Three of these tie a gripper's jaws to a central crank so that all move alike; 900 are needed a year. Each joins two upright 5 mm hardened pins 21 mm apart, swings 16° on the jaw's pin and 80° on the crank's, in grease, and carries up to 935 N along its length, with as little play as can be ground, since play spoils the centring. It lies on a level face with a cover 6 mm above; taken from the jaw's pin, a step in the jaw with a 0.5 mm root radius stands 4.5 mm behind, and in the closed position the crank's 11 mm hub has its centre 17.5 mm from that pin and 10.5 mm from the other.

Small pivots under load call for a hard skin over a tough core: 16MnCr5, milled from flat bar, case hardened, then ground on both faces and in both eyes. The bores have 0.01 mm of play on their pins.

The eyes are 8.5 mm across, which leaves 0.25 mm to the jaw's step, and the 0.3 mm edge chamfer clears the radius at its root. At 5.5 mm thick, the link runs 0.5 mm under the cover. The two walls of an eye carry 935 N on about 19 mm², or 50 MPa.

Between the eyes the link narrows to 5 mm. When closed, its centre line passes 8.7 mm from the hub's centre, so the waist clears the hub by 0.7 mm. Both ends and both faces are alike, so it can't be fitted the wrong way.

The model, in CadQuery:

```python
"""Link. Alike at both ends and on both faces. The origin is midway between the eyes, on the lower face."""

import cadquery as cq

EDGE = 0.3
LINK_L = 21
PIVOT_PLAY = 0.01  # each bore is ground to suit its pin; the work is centred within 0.05
LINK_PIN_D = 5
LINK_T, LINK_EYE_D, LINK_W, LINK_WAIST_R = 5.5, 8.5, 5, 4

link = (
    cq.Workplane("XY")
    .box(LINK_L, LINK_W, LINK_T, centered=(True, True, False))
    .rarray(LINK_L, 1, 2, 1)
    .circle(LINK_EYE_D / 2)
    .extrude(LINK_T)
    .edges("|Z")
    .filter(lambda e: abs(e.Center().x) < LINK_L / 2)
    .fillet(LINK_WAIST_R)
    .faces(">Z")
    .workplane(origin=(0, 0, 0))
    .rarray(LINK_L, 1, 2, 1)
    .hole(LINK_PIN_D + PIVOT_PLAY)
    .faces("|Z")
    .edges()
    .chamfer(EDGE)
)

result = link
```
